Four driver tabs stand in a row across a power module. They need a support that is in place before the housing goes on, so that their leads can be soldered and inspected. Datum: module centre, z from the heat sink, mm.
- Tabs: strip 0.5 thick at x 48, y ±7.5 and ±13.5; 4 wide from z 19.5 to 23.5, 2.8 below and above. Tails leave toward −x between z 6.1 and 11.4.
- Baseplate top: z 3; glued.
- Housing: openings 5.9 x 8.9 at y ±10.5, up to a plug-well floor at z 21, which the holder must close. Beside them, from y ±4 to ±6, the housing's underside is at z 19 and can hold the piece down; in the middle it is at z 21.
- A twisted lead pair, 2.0 across, crosses along y at x 38.5, z 7.5, and must be gripped there.
- 50 N down on a tab.
- It passes a furnace above 221 °C.

A push on a tab should go straight to the baseplate, so each tab has its own post, 2.6 x 5.6 mm, standing on it. PPS-GF40 bears the furnace and is moulded round all four tabs at once, which also fixes their spacing.

A head 8.6 mm wide joins each pair of posts. It ends at z 20.85 and closes the floor of the plug's well. A 2 mm bar links the two halves at the top; its ends lie 0.15 mm under the housing, which keeps the holder down when a plug is pulled off. Another bar joins them along the baseplate. The frame between is open, so the walls stay thin.

From the middle, an arm reaches toward −x and ends in a fork. Its 1.8 mm slot pinches the 2.0 mm pair, and opens along the mould's pull, so no slide is needed.

The model, in CadQuery:

```python
"""Tab holder."""

import math

import cadquery as cq

BASE_T = 3
WALL = 2
EDGE_R = 0.4
FIT_DRAFT = 0.5
PLAY = 0.15
WELL_FLOOR = 21
TAB_W, TAB_T, TAB_TOP, TAB_X, TAB_INNER, TAB_OUTER = 2.8, 0.5, 31.5, 48, 7.5, 13.5
TAB_HOLE, TAB_HOLE_DROP, TAB_TIP, TAB_R = 1.3, 2.3, 0.7, 0.25
TAB_BLADE, TAB_ROOT_W, TAB_ROOT_Z = 8, 4, 19.5  # the wide root stiffens the blade and stops the plug
TAIL_L, EYE_D, UPPER_EYE, LOWER_EYE = 7.5, 0.8, 10, 7.5  # solder tail, with two eyes for leads
HOLDER_L, POST_W = 5.6, 2.6
LANE_X = 38.5
FORK_T, FORK_H, FORK_GAP, FORK_REACH = 2, 4.4, 1.8, 1.5
WELL_Y, PAIR_W, EYE_X = (TAB_INNER + TAB_OUTER) / 2, TAB_OUTER - TAB_INNER + POST_W, TAB_W / 2 - TAIL_L
TAB_HOLES = [(TAB_HOLE, (0, TAB_TOP - TAB_HOLE_DROP)), (EYE_D, (EYE_X, UPPER_EYE)), (EYE_D, (EYE_X, LOWER_EYE))]  # detent, solder eyes
TAB_SIDE = [(TAB_W / 2, TAB_ROOT_Z), (TAB_ROOT_W / 2, TAB_ROOT_Z), (TAB_ROOT_W / 2, TAB_TOP - TAB_BLADE),
            (TAB_W / 2, TAB_TOP - TAB_BLADE), (TAB_W / 2, TAB_TOP - TAB_TIP), (TAB_W / 2 - TAB_TIP, TAB_TOP)]
TAB_TAIL = [(x, UPPER_EYE + TAB_W / 2) for x in (-TAB_W / 2, -TAIL_L)] + [(x, LOWER_EYE - TAB_W / 2) for x in (-TAIL_L, TAB_W / 2)]
TAB = TAB_SIDE + [(-x, z) for x, z in reversed(TAB_SIDE)] + TAB_TAIL
SIDES = (-1, 1)
tab_places = [(TAB_X, y, 0) for y in (-TAB_OUTER, -TAB_INNER, TAB_INNER, TAB_OUTER)]  # the dead pair, emitter, gate


def make_control_tab():
    blade = cq.Sketch().polygon(TAB + TAB[:1]).vertices().fillet(TAB_R).reset()
    for d, place in TAB_HOLES:
        blade = blade.push([place]).circle(d / 2, mode="s").reset()
    return cq.Workplane("XZ").placeSketch(blade).extrude(TAB_T / 2, both=True)


def holder_body():
    """A post round each tab. A head over each pair closes the floor of its well, and the bar between them is caught under that floor."""
    height = WELL_FLOOR - PLAY - BASE_T
    half_l = HOLDER_L / 2
    draft = half_l * math.tan(math.radians(FIT_DRAFT))
    between = 2 * WELL_Y - PAIR_W

    half = (
        cq.Workplane("YZ", origin=(TAB_X, 0, BASE_T + height / 2))
        .rect(2 * WELL_Y + PAIR_W, height)
        .extrude(half_l, taper=FIT_DRAFT)
    )
    # openings as (y, bottom, width, height), widening towards the end face
    openings = [
        (0, BASE_T + WALL, between, height - 3 * WALL),
        (0, BASE_T + height - WALL, between, 2 * WALL),
    ] + [(s * WELL_Y, BASE_T + WALL, PAIR_W - 2 * POST_W, height - 2 * WALL) for s in SIDES]
    for y, z, w, h in openings:
        half = half.cut(
            cq.Workplane("ZY", origin=(TAB_X + half_l, y, z + h / 2))
            .rect(h + 2 * draft, w + 2 * draft)
            .extrude(half_l, taper=FIT_DRAFT)
        )
    rim = half.faces(">X").val().outerWire().Edges()
    half = half.newObject(rim).chamfer(EDGE_R)

    # stem of the lead fork
    stem_z, stem_top = BASE_T + WALL / 2, LOWER_EYE + FORK_H / 2
    stem = (
        cq.Workplane("YZ", origin=(TAB_X, 0, (stem_z + stem_top) / 2))
        .rect(FORK_T, stem_top - stem_z)
        .extrude(half_l, taper=FIT_DRAFT)
    )
    body = half.union(stem).mirror("YZ", (TAB_X, 0, 0), union=True)

    # the fork
    fork = (
        cq.Workplane("ZY", origin=(TAB_X, 0, LOWER_EYE))
        .rect(FORK_H, FORK_T)
        .extrude(TAB_X - LANE_X + FORK_REACH, taper=FIT_DRAFT)
    )
    # its slot opens along the pull
    slot = (
        cq.Workplane("XZ", origin=(LANE_X - FORK_REACH, 0, LOWER_EYE))
        .slot2D(2 * FORK_REACH + FORK_GAP, FORK_GAP)
        .extrude(FORK_T, both=True)
    )
    return (
        body.union(fork)
        .cut(slot)
        .edges("|Y")
        .edges("<X")
        .filter(lambda e: abs(e.Center().z - LOWER_EYE) < FORK_GAP)
        .chamfer(EDGE_R)
    )


holder = holder_body()
control_tab = make_control_tab()
for place in tab_places:
    holder = holder.cut(control_tab.translate(place))

result = holder
```
